- A robot has four laser sensors that watch for stairs, one near each corner. This piece holds one of them.
- Datum: the underside of a 6 mm aluminium plate, 214 mm above the floor, directly over the sensor's seat.
- The seat's middle is 35 mm below the plate. The beam points 17° down, and turns 15° outward in plan: to the left at two corners, to the right at the others.
- Sensor: M18 barrel, 30 mm long behind its seat, with a 26 mm flange in front and a nut 24 mm across flats behind.
- A thin band with a window for the beam stands 20 mm ahead. Nothing may hang lower than 55 mm.
- The beam meets the floor 585 mm out; one degree of dip moves that spot by about 37 mm.
- The load is the sensor's own 18 g and the shaking of the drive. 200 a year.

One bracket should serve all four corners, so only the dip is built in. The outward turn comes from where the plate's holes are drilled. That leaves a symmetrical strip of 3 mm 5052-H32, 30 mm wide, laser cut and bent once.

The bend goes 17° past square, so the leg stands square to the beam and the sensor's flange seats flat. An 18.5 mm hole takes the barrel. The nut measures 27.7 mm over its corners, which fits the 30 mm width and the 16 mm left below the hole's centre. The leg ends about 50 mm under the plate.

Two 4.5 mm holes lie on the foot's centre line, 14 and 32 mm behind the seat. Two screws in a row fix the turn, which one screw couldn't. They lie above the sensor's barrel, so the bracket is screwed on first. The bend angle is the dimension to inspect.

CAD program (FreeCAD, mm):

```python
"""Cliff bracket."""

import math
import FreeCAD as App
import Part
from FreeCAD import Vector

WALL = 3  # the robot's ABS deck, which lies on the plate; the bracket's own sheet is ANGLE_T
DECK_Z = 223
SONAR_HOLE = 18.5
CLEAR = {3: 3.4, 4: 4.5, 5: 5.5, 6: 6.6, 8: 9}  # ISO 273 medium clearance holes
UPPER_T = 6
UPPER_TOP = DECK_Z - WALL
UPPER_Z = UPPER_TOP - UPPER_T
ANGLE_T = 3
ANGLE_R = 4
CLIFF_Z = 179
CLIFF_DIP = 17
CLIFF_W = 30
CLIFF_FOOT = 39
CLIFF_TOE = 16
CLIFF_HOLES = ((0, -14), (0, -32))
CLIFF_SEAT = App.Placement(
    Vector(0, 0, CLIFF_Z - UPPER_Z), App.Rotation(Vector(1, 0, 0), -90 - CLIFF_DIP)
)  # on its bracket, looking along the beam


def bent(points, thickness, radius):
    """The section of a sheet with one bend, from the corners of its middle line."""
    start, knee, end = points
    a = (start - knee).normalize()
    b = (end - knee).normalize()
    inward = (a + b).normalize()
    half = a.getAngle(b) / 2
    middle = radius + thickness / 2
    outer = radius + thickness
    centre = knee + inward * (middle / math.sin(half))
    # outward normals of the two legs
    u = (knee + a * (middle / math.tan(half)) - centre).normalize()
    v = (knee + b * (middle / math.tan(half)) - centre).normalize()

    p1 = start + u * (thickness / 2)
    p2 = centre + u * outer
    p3 = centre + v * outer
    p4 = end + v * (thickness / 2)
    p5 = end - v * (thickness / 2)
    p6 = centre + v * radius
    p7 = centre + u * radius
    p8 = start - u * (thickness / 2)
    edges = [
        Part.LineSegment(p1, p2).toShape(),
        Part.Arc(p2, centre - inward * outer, p3).toShape(),
        Part.LineSegment(p3, p4).toShape(),
        Part.LineSegment(p4, p5).toShape(),
        Part.LineSegment(p5, p6).toShape(),
        Part.Arc(p6, centre - inward * radius, p7).toShape(),
        Part.LineSegment(p7, p8).toShape(),
        Part.LineSegment(p8, p1).toShape(),
    ]
    return Part.Face(Part.Wire(edges))


def cliff_line():
    """The middle line of a cliff sensor's bracket: a foot under the upper plate, and a leg square to the beam."""
    toe = CLIFF_SEAT.multVec(Vector(0, CLIFF_TOE, -ANGLE_T / 2))
    knee = toe.y + (-ANGLE_T / 2 - toe.z) * math.tan(math.radians(CLIFF_DIP))
    return [Vector(0, -CLIFF_FOOT, -ANGLE_T / 2), Vector(0, knee, -ANGLE_T / 2), toe]


section = bent(cliff_line(), ANGLE_T, ANGLE_R)
section.translate(Vector(-CLIFF_W / 2, 0, 0))
bracket = section.extrude(Vector(CLIFF_W, 0, 0))

down = Vector(0, 0, -1)
bracket = bracket.cut(
    Part.makeCylinder(SONAR_HOLE / 2, ANGLE_T + 1, CLIFF_SEAT.Base, CLIFF_SEAT.Rotation.multVec(down))
)
for x, y in CLIFF_HOLES:
    bracket = bracket.cut(Part.makeCylinder(CLEAR[4] / 2, ANGLE_T + 1, Vector(x, y, 0), down))

result = bracket
Part.show(result)
```
